- Function: clamp a calf strap into the floor of a metal trough that carries a patient's lower leg.
- Datum: the clamp axis, square to the trough's floor.
- Trough: 2 mm sheet. Its flat floor is 22 mm wide and runs from 37.5 mm on the ankle side to 77.5 mm on the knee side; beyond the flat it curves up.
- Strap: 2 mm thick webbing on that floor, under this part.
- Below the trough, a hand knob with an M6 thread pulls this part down.
- A 5 mm pin, 20 mm towards the knee, comes up through trough and strap and ends 5 mm above the trough's underside. It keeps everything from turning.
- Above lies a 6 mm foam pad with the calf on it, up to 150 N. Nothing may stand up into the foam.
- 400 a year. Sweat and disinfectant reach it.

The calf rests right above this plate, so no screw head may show. I give it a 6 mm hole for an M6 clinch stud that is pressed in flush from above. The stud needs a plate softer than itself, so I choose mild steel, zinc plated against sweat.

At 20 mm wide the plate stays on the trough's 22 mm flat. At 111 mm long it ends 2 mm short of each end, so it covers the strap along nearly the whole floor. The stud stands 20 mm off the plate's middle, towards the ankle, so the plate presses hardest round the stud and hardly at all at its knee end, 75.5 mm away. That is enough: the strap's loop takes up only the 70 mm at the trough's ankle end, with the stud near its middle, and the rest is a tongue that keeps the plate level.

It lies from 4 to 6 mm above the trough's underside. The pin ends at 5 mm, inside the plate's 5.2 mm hole, and can't prick the foam.

The corners have a radius of 6 mm. The plate is laser cut from 2 mm sheet and tumbled, so its edges don't cut the webbing or the foam.

CAD program (FreeCAD, mm):

```python
"""Strap plate. It lies on the strap, along the trough's floor; an M6 clinch stud is pressed in flush from above.
The origin lies on the clamp axis at the plate's underside, 4 mm above the trough's; x runs towards the knee, z up to the foam."""

import FreeCAD as App
import Part
from FreeCAD import Vector

CALF_L = 115
CALF_OFFSET = 20
CALF_FLAT = 22
SADDLE_PIN = 20
STRAP_PLATE = (CALF_L - 4, CALF_FLAT - 2, 2)


def pins(points, d, low, high):
    """Upright cylinders between two heights."""
    return [Part.makeCylinder(d / 2, high - low, Vector(x, y, low)) for x, y in points]


def calf_holes(low, high, bolt):
    return pins([(0, 0)], bolt, low, high) + pins([(SADDLE_PIN, 0)], 5.2, low, high)


long, wide, t = STRAP_PLATE
strip_ = Part.makeBox(long, wide, t, Vector(CALF_OFFSET - long / 2, -wide / 2, 0))
corners = [e for e in strip_.Edges if abs(e.CenterOfMass.z - t / 2) < 1e-6]
strip_ = strip_.makeFillet(6, corners)
strip_ = strip_.cut(calf_holes(0, t, 6))

result = strip_
Part.show(result)
```
